Spray hose climbs two of a drone's legs on its way to the nozzles. One clip on each leg keeps it off the fittings there.

The leg is a 20 mm aluminium tube, without holes at this place; its lower end is free when the clip is fitted. The hose is 8 mm polyurethane, parallel to the leg, with its axis 31 mm from the leg's. It carries up to 3.5 bar and must be free to slide a little, but must not be pinched.

Load: only the hose's weight and its shaking in flight. The clip must not creep down the leg. Chemicals and washing are usual. Make 8,000 a year, as cheaply as you can.

Cheap means one small moulding and one screw. The clip is a closed loop with a band for the leg at one end, an eye for the hose at the other, and a 9 mm stem between them.

A single 1.2 mm slit runs down the stem from band to eye. One tapping screw across it, 22 mm from the leg's axis, draws the band tight on the tube, so the leg needs no hole. The clip is slid on from the leg's free end.

The eye's bore is 8.8 mm as moulded, for an 8 mm hose to slide in. The slit opens into the eye, so the screw draws the eye in with the band: with the slit shut, the bore loses 1.2 mm of its girth, which is 0.4 mm of its diameter. That leaves 8.4 mm; a bore moulded at 8.4 mm would shrink to 8.0 mm, leave the hose no play and could pinch it. The wall round the eye is 1.5 mm. The band's wall is 1.6 mm and the clip is 6 mm wide, enough for a load of some tens of grams.

Unfilled nylon is tough enough to flex at the slit. The clip is moulded flat, and a stepped pin forms the screw's clearance and its pilot hole in one stroke.

The part in FreeCAD (millimetres):

```python
"""Leg hose clip."""

import FreeCAD as App
import Part
from FreeCAD import Vector

TAPPING_PILOT = 2.4
HOSE_D = 8
HOSE_DROP = 31
BAND_HEAD = 4.5
BAND_LUG = 13
LEG_D = 20


def peg(d, start, end):
    """A round boss or pin of diameter d from start to end."""
    way = end - start
    return Part.makeCylinder(d / 2, way.Length, start, way)


def band_hole():
    """For a screw across a slit at x = 0: clear on its head's side, a pilot on the other."""
    clear = peg(3.1, Vector(BAND_HEAD, 0, 0), Vector(0, 0, 0))
    pilot = peg(TAPPING_PILOT, Vector(0, 0, 0), Vector(BAND_HEAD - BAND_LUG, 0, 0))
    return clear.fuse(pilot)


def hose_clip(tube_d):
    """A band round a tube, drawn shut by a screw, with an eye for the hose beside it; z runs along the tube, -y points from the tube to the hose."""
    band = Part.makeCylinder(tube_d / 2 + 1.6, 6, Vector(0, 0, -3))
    arm = Part.makeBox(9, HOSE_DROP, 6, Vector(-4.5, -HOSE_DROP, -3))
    lug = Part.makeBox(BAND_LUG, 6.4, 6, Vector(BAND_HEAD - BAND_LUG, 9 - HOSE_DROP - 3.2, -3))
    eye = Part.makeCylinder(HOSE_D / 2 + 1.9, 6, Vector(0, -HOSE_DROP, -3))
    clip = band.multiFuse([arm, lug, eye]).removeSplitter()

    # the screw draws the eye in too, by 0.4 of its diameter
    clip = clip.cut(Part.makeCylinder(HOSE_D / 2 + 0.4, 8, Vector(0, -HOSE_DROP, -4)))
    clip = clip.cut(Part.makeCylinder(tube_d / 2, 8, Vector(0, 0, -4)))
    clip = clip.cut(Part.makeBox(1.2, HOSE_DROP, 8, Vector(-0.6, -HOSE_DROP, -4)))
    clip = clip.cut(band_hole().translated(Vector(0, 9 - HOSE_DROP, 0)))
    return clip.removeSplitter()


result = hose_clip(LEG_D)
Part.show(result)
```
